In a survey drone that lands on its back, each battery hangs under a small tray. This part carries the landing load from the tray up to the skin of the back.

- Datum: the face of the inboard wall, on the tray's top face; x outboard, z up.
- The outboard wall's face is at x = 225 mm.
- The skin's inner face is about 23 mm above the tray at x = 0, 19 at 96, 12 at 196 and 10 at 225.
- A 6 mm foam lining under the skin must run on unbroken over the first 12 mm.
- The tray is 3 mm thick and has a slot of 24.2 × 4.2 mm centred at x = 112.5.
- Two battery straps, 25 mm wide and 1.5 mm thick, lie on the tray at x = 80 and x = 176.
- Load: a 1.3 kg battery at 25 g, 320 N toward the skin.
- Damp air; bonded joints are welcome.
- 400 a year.

The load is pure compression over a short height, so a flat rib standing on edge is enough. I cut it by laser from 4 mm birch plywood, which fills the tray's slot and bonds well, and varnish it against damp.

The top edge follows the skin and the ends meet both walls, so all four sides can be glued. A tenon 24 mm long and 3 mm deep drops into the tray and sets the position without a jig. Two notches in the lower edge, 27 mm wide and 2.6 mm high, let the straps pass with about a millimetre to spare. At the inboard end the top is cut down by 6 mm over 12 mm, so the lining passes whole.

The notches and the tenon's slot leave about 146 mm standing on the tray: 320 N / (146 × 4) = 0.55 MPa. Strength isn't the issue; the thickness is there for the slot and the glue.

The model, in CadQuery:

```python
"""Front tray rib.

x runs outboard from the inboard wall's face and y runs up, with the tray's top face at y = 22; z runs through the thickness, from its middle.
"""

import math
import cadquery as cq

ROOT = 550
BODY = [(0, 226, -345, 48, 72), (100, 220, -341, 46, 69), (200, 207, -328, 42, 61), (300, 186, -305, 36, 48),
        (400, 158, -271, 29, 33), (470, 139, -239, 26, 24), (520, 125, -213, 24, 20.5), (ROOT, 116, -206, 23, 19.5)]
FOIL = {1: (-0.45, 0.333), -1: (0.5, 0.455)}  # fullness aft and peak of the upper and lower curve, which give the reflex
SKIN, EDGE = 0.8, 0.6
GLUE = 0.15
RIM = GLUE / 2  # half the bond line between two skins
INSIDE = SKIN + GLUE
PLAY = 0.2  # in a slot for plywood
LINING_T = 6
PLY_THIN = 3
PLY_MID = 4
INNER_X, OUTER_X = 102, 330.5
SIDE_BAY = (INNER_X + PLY_MID / 2, OUTER_X - PLY_THIN / 2)
TENON = 24
RIB_NOTCH = 12
PACK_X = 218
PACK_YS = (8, 88)
TRAY_Z = 20.5
STRAP_W, STRAP_T, STRAP_XS = 25, 1.5, ((-62, 34), (-34, 62))  # staggered from pack to pack


def faired(rows, column, x, ends=(None, None)):
    """A smooth curve through one column of a table; ends gives its slope at the first and last row."""
    xs, vs = [r[0] for r in rows], [r[column] for r in rows]

    def slope(i):
        if i in (0, len(xs) - 1):
            j, given = (1, ends[0]) if i == 0 else (i - 1, ends[1])
            return (vs[j] - vs[i]) / (xs[j] - xs[i]) if given is None else given
        p, q = xs[i] - xs[i - 1], xs[i + 1] - xs[i]
        return ((vs[i] - vs[i - 1]) / p * q + (vs[i + 1] - vs[i]) / q * p) / (p + q)

    k = min(max(sum(v <= x for v in xs) - 1, 0), len(xs) - 2)
    h = xs[k + 1] - xs[k]
    t = (x - xs[k]) / h
    return (1 - t) ** 2 * ((1 + 2 * t) * vs[k] + t * h * slope(k)) + t * t * ((3 - 2 * t) * vs[k + 1] + (t - 1) * h * slope(k + 1))


def steps(a, b, n):
    return [a + (b - a) * k / n for k in range(n + 1)]


def station(x):
    """Leading edge, trailing edge, height and depth of the section at x."""
    return [faired(BODY, column, x, (0, 0.1 if column == 2 else None)) for column in (1, 2, 3, 4)]


def foil(x, w, side):
    """y and z of the upper (side 1) or lower (-1) outer face; w squared is the share of the chord."""
    nose, tail, top, belly = station(x)
    u, (fullness, peak) = w * w, FOIL[side]
    crest = (top if side > 0 else belly) - RIM - EDGE * peak
    return nose + (tail - nose) * u, side * (RIM + crest * w * (1 - u) * (1 + fullness * u) / peak + EDGE * u)


def skin_point(x, w, side, depth=0):
    """y and z at a depth under the outer face."""
    y, z = foil(x, w, side)
    if not depth:
        return y, z
    span = cq.Vector(0.2, *(b - a for a, b in zip(foil(x - 0.1, w, side), foil(x + 0.1, w, side))))
    chord = cq.Vector(0, *(b - a for a, b in zip(foil(x, w - 1e-4, side), foil(x, w + 1e-4, side))))
    _, ny, nz = (span.cross(chord).normalized() * side).toTuple()
    inward = depth / (ny * ny + nz * nz)
    return y + ny * inward, z + nz * inward


def share(x, y):
    nose, tail = station(x)[:2]
    return math.sqrt(max(nose - y, 0) / (nose - tail))


def skin_z(x, y, side, depth=0):
    """Height of the face that lies at a depth under the skin."""
    aim = y
    for _ in range(8 if depth else 1):
        at, z = skin_point(x, share(x, aim), side, depth)
        aim += y - at
    return z


def slot(x, y, width, height):
    """A square slot, with its play, through the rib."""
    return cq.Workplane(origin=(x, y, 0)).box(width + PLAY, height + PLAY, 2 * PLY_MID)


TRAY_RIBS = [[(x, y) for x in SIDE_BAY] for y in PACK_YS]
ends = TRAY_RIBS[1]
board_z = TRAY_Z
notches = [PACK_X + x for x in STRAP_XS[1]]

(start, rib_y), (end, _) = ends
top = board_z + PLY_THIN / 2

# the upper edge clears the skin on both faces of the rib
skin = [(x - start, min(skin_z(x, rib_y + k * PLY_MID / 2, 1, INSIDE) for k in (-1, 1)))
        for x in steps(end, start, 14)]

rib = (
    cq.Workplane("XY")
    .moveTo(0, top)
    .lineTo(end - start, top)
    .lineTo(*skin[0])
    .spline(skin[1:], parameters=list(range(len(skin))), includeCurrent=True)
    .close()
    .extrude(PLY_MID / 2, both=True)
)

# tenon
rib = rib.union(cq.Workplane(origin=((end - start) / 2, top, 0)).box(TENON, 2 * PLY_THIN, PLY_MID))

# strap slots
for x in notches:
    rib = rib.cut(slot(x - start, top, STRAP_W + 2, 2 * STRAP_T + 2))

# notch for the lining
rib = rib.cut(slot(0, skin_z(start + RIB_NOTCH, rib_y - PLY_MID, 1, INSIDE), 2 * RIB_NOTCH, 2 * LINING_T))

result = rib
```
